When a fork gripper closes on a paper bag, this wall backs the bag's side. All heights are below the fork's shaft. It is screwed to two arms, 165 mm either side of the middle, with M6 threads at 132 and 156 mm. It also lies against a bar, 615 mm long and 30 high, centred at 206 mm, from which eight screw heads stand out, 10.5 mm across and at 82.5 mm pitch. The bag rests at 318 mm and is up to 150 thick. Rollers 40 mm across, centred between those screws, can come up to 258 mm. A hard stop pushes the bag against the wall with 491 N. It must neither rust nor tear paper, and must come off without disturbing the screws in the bar. 200 a year.

The wall should reach low on the bag, yet the rollers come up to 258 mm. I run it from 120 down to 264 mm and cut seven notches in the lower edge, each 45 mm wide and 32 high. A roller clears each side by 2.5 mm and the top by 26; without the notches the plate would strike it.

It is a flat sheet of stainless 304, 3 mm thick and 615 long, backed by the bar and the arms. Laser cutting makes outline, notches and holes in one pass, with no tool to pay for. The edges are then polished and the corners rounded so they don't catch paper, and the sheet is passivated.

Eight 12 mm holes clear the heads in the bar, so the plate lifts off after its own four M6 screws are out. Those have low domed heads, because they face the bag.

The model, in CadQuery:

```python
"""Bag plate, lying flat: x runs along the bar from its middle, and y is the height, with the fork's shaft at 0 and all below it negative."""

import cadquery as cq

CLEAR = {3: 3.4, 4: 4.5, 6: 6.6, 8: 9, 10: 11}  # ISO 273 medium
ARM_Y = 165
BAR_L = 615
BAR_Z = -206
TINES = 8
TINE_PITCH = 82.5
TINE_Y = [(k - (TINES - 1) / 2) * TINE_PITCH for k in range(TINES)]
SHEET_T, SHEET_TOP, SHEET_BOTTOM, NOTCH, NOTCH_R, SHEET_SCREWS = 3, -120, -264, (45, 32), 8, (-132, -156)
HEAD_ROOM = 12  # the tines' screws bear on the bar, so the bag plate comes off alone
BOTH = (1, -1)
SHEET_HOLES = [(s * ARM_Y, z) for s in BOTH for z in SHEET_SCREWS]

# the conveyor's rollers pass here
notches = (
    cq.Workplane("XY")
    .pushPoints([(y + TINE_PITCH / 2, SHEET_BOTTOM) for y in TINE_Y[:-1]])
    .rect(NOTCH[0], 2 * NOTCH[1])
    .extrude(SHEET_T)
    .edges("|Z")
    .fillet(NOTCH_R)
)

plate = (
    cq.Workplane("XY")
    .center(0, (SHEET_TOP + SHEET_BOTTOM) / 2)
    .rect(BAR_L, SHEET_TOP - SHEET_BOTTOM)
    .extrude(SHEET_T)
    .cut(notches)
    .edges("|Z")
    .edges("<Y or >Y")
    .fillet(3)
)

result = (
    plate.faces(">Z")
    .workplane(origin=(0, 0, 0))
    .pushPoints(SHEET_HOLES)
    .hole(CLEAR[6])
    .pushPoints([(y, BAR_Z) for y in TINE_Y])
    .hole(HEAD_ROOM)
)
```
